Under a small table on a patient vehicle sits a health monitor's circuit board. This piece houses it.

Datum: the front end of the table's support arm, on its centre line; x to the left, y to the rear.

- The arm, 40 wide, 210 long and 12 mm thick, lies inside the housing. Two M6 screws at y 181 and 201 go through it and the housing into the head below.
- The table lies on the arm and closes the housing. It covers x ±168, y -46 to 220.
- Board: 70 x 80 mm, centred at (-70, 110), on four M3 press-in standoffs at ±30, ±35 from its centre.
- Cable grommet for a 16 mm hole: (-34, 192). Panel socket M8: (-95, 192).
- A buzzer at (-58, 60) must be heard.
- Two a year; wiped clean.

With the table as its lid, the housing only needs a floor and four low walls. I fold it from 1.5 mm aluminium 5052, which bends without cracking.

The walls are 13.5 mm high, floor included, so their rims come level with the arm's top and meet the table. The corners stay open: each wall stops 4.5 mm short, so all four fold freely and need no welds.

At 240 x 226 mm the pan stays hidden inside the table's outline. The floor is clamped between arm and head by the two M6 screws, and the table's load goes mainly through the arm.

All holes are cut flat with the blank: 6.6 mm for the screws, 4.2 mm for the standoffs, 16 and 8.2 mm for grommet and socket, and ten 5 mm holes under the buzzer.

The model, in CadQuery:

```python
"""Tray pan. Houses the health monitor's board under the tray.

The origin is the middle of the floor's underside, 101 behind the front end of the table's arm; z is up.
The places named below count y from a point 240 ahead of that end.
"""

import cadquery as cq

SIDES = (1, -1)  # left, right
CLEARANCE = {3: 3.4, 4: 4.5, 5: 5.5, 6: 6.6, 8: 9, 10: 11}
BOARD_INSET = 5
SOCKET_HOLE = 8.2
PAN_W, PAN_L, PAN_T, PAN_Y = 240, 226, 1.5, 341
TRAY_ARM_T = 12
TRAY_ARM_BOLT_YS = (421, 441)
PANEL_BOARD = (70, 80)
PANEL_BOARD_AT = (-70, 350)
PAN_ENTRY = (-34, 432)
PAN_GROMMET = (16, 12)


def channel(plane, width, height, thickness):
    """The section of a U, its back on y = 0."""
    x, bend = width / 2, 2 * thickness
    return (
        cq.Workplane(plane)
        .moveTo(-x, height)
        .lineTo(-x, bend)
        .tangentArcPoint((-x + bend, 0), relative=False)
        .lineTo(x - bend, 0)
        .tangentArcPoint((x, bend), relative=False)
        .lineTo(x, height)
        .lineTo(x - thickness, height)
        .lineTo(x - thickness, bend)
        .tangentArcPoint((x - bend, thickness), relative=False)
        .lineTo(-x + bend, thickness)
        .tangentArcPoint((-x + thickness, bend), relative=False)
        .lineTo(-x + thickness, height)
        .close()
    )


def pan(width, length, height, thickness):
    """A folded pan with open corners, its floor on z = 0."""
    sides = channel("XZ", width, height, thickness).extrude(length / 2 - 3 * thickness, both=True)
    ends = channel("YZ", length, height, thickness).extrude(width / 2 - 3 * thickness, both=True)
    return sides.union(ends)


def board_holes(size):
    return [(a * (size[0] / 2 - BOARD_INSET), b * (size[1] / 2 - BOARD_INSET)) for a in SIDES for b in SIDES]


STANDOFF_D = 4.2
PANEL_SCREWS = [(PANEL_BOARD_AT[0] + x, PANEL_BOARD_AT[1] + y) for x, y in board_holes(PANEL_BOARD)]
SENSOR_AT = (-95, PAN_ENTRY[1])  # socket for the user's cuff and chest belt
SOUND_HOLES = [(-58 + 8 * k, y) for k in range(-2, 3) for y in (296, 304)]  # for the warning buzzer

result = (
    pan(PAN_W, PAN_L, PAN_T + TRAY_ARM_T, PAN_T)
    .copyWorkplane(cq.Workplane("XY", origin=(0, -PAN_Y, PAN_T)))
    .pushPoints([(0, y) for y in TRAY_ARM_BOLT_YS])
    .hole(CLEARANCE[6])
    .pushPoints(PANEL_SCREWS)
    .hole(STANDOFF_D)
    .pushPoints([PAN_ENTRY])
    .hole(PAN_GROMMET[0])
    .pushPoints([SENSOR_AT])
    .hole(SOCKET_HOLE)
    .pushPoints(SOUND_HOLES)
    .hole(5)
)
```
